The front of a prosthetic thumb's first segment needs a closure, which goes in between two steel side plates before the second plate is pressed on. From the knuckle's axis, x points to the palm and z along the thumb. The plates' inner faces are at y = ±5.39, their outer faces at ±6.3, where shells begin. Each plate has a slot at x = 1.8 to 3.8, z = 12.3 to 17.1, and an edge notch from x = 4.6 forward at z = 25.3 to 28.7. The shells end at x = 6.4, have the same notch and are 1.4 mm thick.

When the thumb bends 60°, this piece rolls over a fixed hood whose corner stands at x = 11.2, z = 5. Above it the thumb's tip folds about an axis at x = 0, z = 39, and its steel blade then comes down to z = 32. The closure sees finger pressure only. Fifty a year.

No screw is needed, because the plates can hold the cover by themselves. Two lower tabs sit in the slots and reach to y = ±6.2, just short of the shells. Two upper tabs lie in the edge notches and run out flush with the shells' rounded skin. Together they stop it from sliding or tipping.

The body between the plates is 10.58 mm wide, 0.1 mm free on each side. The visible front starts at x = 6.6, for a 0.2 mm seam.

The hood's corner is √(11.2² + 5²) = 12.27 mm from the knuckle. The lower end is hollowed to a 12.67 mm radius about that axis, so it passes with 0.4 mm.

A 3.2 mm wide channel runs down the front; from z = 18 to 28.6 a rib behind it keeps a 1 mm floor. PA12 from the powder printer forms tabs, hollow and channel in one piece without tools.

CAD program (FreeCAD, mm):

```python
"""Thumb cover. Hollowed where it rolls over the hood."""

import FreeCAD as App
import Part
from FreeCAD import Vector
import math

FAR = 60                                # reach of a cut that runs right out of a piece
HOOD_TOP = 5
THUMB_HOOD_NOSE = 11.2
PLAY = 0.2                              # round a sintered piece
SHEET_T = 0.91
SHELL_IN, SHELL_HALF, SHELL_R = 6.3, 7.7, 4.3
PLATE_IN = SHELL_IN - SHEET_T
SEGMENT_ROWS = [(-6, -5.8, 7.8), (11, -6.5, 8.3), (30, -7.4, 8.5), (48, -6.6, 8)]    # z, back, front
SEAM_X, SEAM_GAP = 6.4, 0.2
COVER_Z, COVER_LIP, LIP_HALF = (11.3, 30.6), 29.3, 4.4           # the cover's top is level across the front, and rises to the shells
GROOVE_END = 18
GROOVE_X = 6.2
GROOVE_WALL = 1
GROOVE_TOP = 28.6                       # its floor ends short of the folded tip's blade
CHANNEL_HALF = 1.6                      # the thumb's groove, which runs the cover's whole length
TAB_X, TAB_Z = (1.9, 3.7), (12.4, 17)
CLIP_X, CLIP_Z = 4.8, (25.5, 28.5)      # the cover's upper tabs, which show in the seam


def brick(x, y, z):
    """A box between limits."""
    return Part.makeBox(*(abs(b - a) for a, b in (x, y, z)), Vector(min(x), min(y), min(z)))


def upward(wire, height):
    """Extrudes a plan (x, y) by height."""
    return Part.Face(wire).extrude(Vector(0, 0, height))


def rounded_box(x, y, r, z):
    """A rectangular wire with rounded corners, at height z."""
    (x0, x1), (y0, y1) = x, y
    k = r * (1 - math.sqrt(0.5))
    curves = [
        Part.LineSegment(Vector(x0 + r, y0, z), Vector(x1 - r, y0, z)),
        Part.Arc(Vector(x1 - r, y0, z), Vector(x1 - k, y0 + k, z), Vector(x1, y0 + r, z)),
        Part.LineSegment(Vector(x1, y0 + r, z), Vector(x1, y1 - r, z)),
        Part.Arc(Vector(x1, y1 - r, z), Vector(x1 - k, y1 - k, z), Vector(x1 - r, y1, z)),
        Part.LineSegment(Vector(x1 - r, y1, z), Vector(x0 + r, y1, z)),
        Part.Arc(Vector(x0 + r, y1, z), Vector(x0 + k, y1 - k, z), Vector(x0, y1 - r, z)),
        Part.LineSegment(Vector(x0, y1 - r, z), Vector(x0, y0 + r, z)),
        Part.Arc(Vector(x0, y0 + r, z), Vector(x0 + k, y0 + k, z), Vector(x0 + r, y0, z)),
    ]
    return Part.Wire([c.toShape() for c in curves])


def segment_skin():
    rows = [rounded_box((back, front), (-SHELL_HALF, SHELL_HALF), SHELL_R, z) for z, back, front in SEGMENT_ROWS]
    return Part.makeLoft(rows, True, False, False, 8)


def cover_body(clip_reach, groove_half, groove_end):
    """Four tabs sit in the side plates; a rib closes the groove from behind."""
    seam, (low, high), rib = SEAM_X + SEAM_GAP, COVER_Z, groove_half + GROOVE_WALL
    body = brick((seam, FAR), (-FAR, FAR), COVER_Z)
    clips = [brick((CLIP_X, seam), (side * PLATE_IN, side * clip_reach), CLIP_Z) for side in (-1, 1)]
    body = body.multiFuse(clips).removeSplitter()
    body = body.common(segment_skin())

    corners = [(-LIP_HALF, COVER_LIP), (LIP_HALF, COVER_LIP), (SHELL_HALF, high + 1), (-SHELL_HALF, high + 1)]
    lip = Part.makePolygon([Vector(seam, y, z) for y, z in corners + corners[:1]])
    body = body.cut(Part.Face(lip).extrude(Vector(FAR - seam, 0, 0)))

    body = body.fuse(brick((TAB_X[0], seam), (0.1 - PLATE_IN, PLATE_IN - 0.1), (low, GROOVE_END))).removeSplitter()
    tabs = rounded_box(TAB_X, (0.1 - SHELL_IN, SHELL_IN - 0.1), 0.1, TAB_Z[0])
    body = body.fuse(upward(tabs, TAB_Z[1] - TAB_Z[0])).removeSplitter()
    body = body.fuse(brick((GROOVE_X - GROOVE_WALL, seam), (-rib, rib), (GROOVE_END, GROOVE_TOP))).removeSplitter()
    groove = rounded_box((GROOVE_X, FAR), (-groove_half, groove_half), 0.4, groove_end)
    return body.cut(upward(groove, high - groove_end))


cover = cover_body(SHELL_HALF, CHANNEL_HALF, 0)
hood = Part.makeCylinder(math.hypot(THUMB_HOOD_NOSE, HOOD_TOP) + 2 * PLAY, 2 * (PLATE_IN - 0.1),
                         Vector(0, 0.1 - PLATE_IN, 0), Vector(0, 1, 0))

result = cover.cut(hood).removeSplitter()
Part.show(result)
```
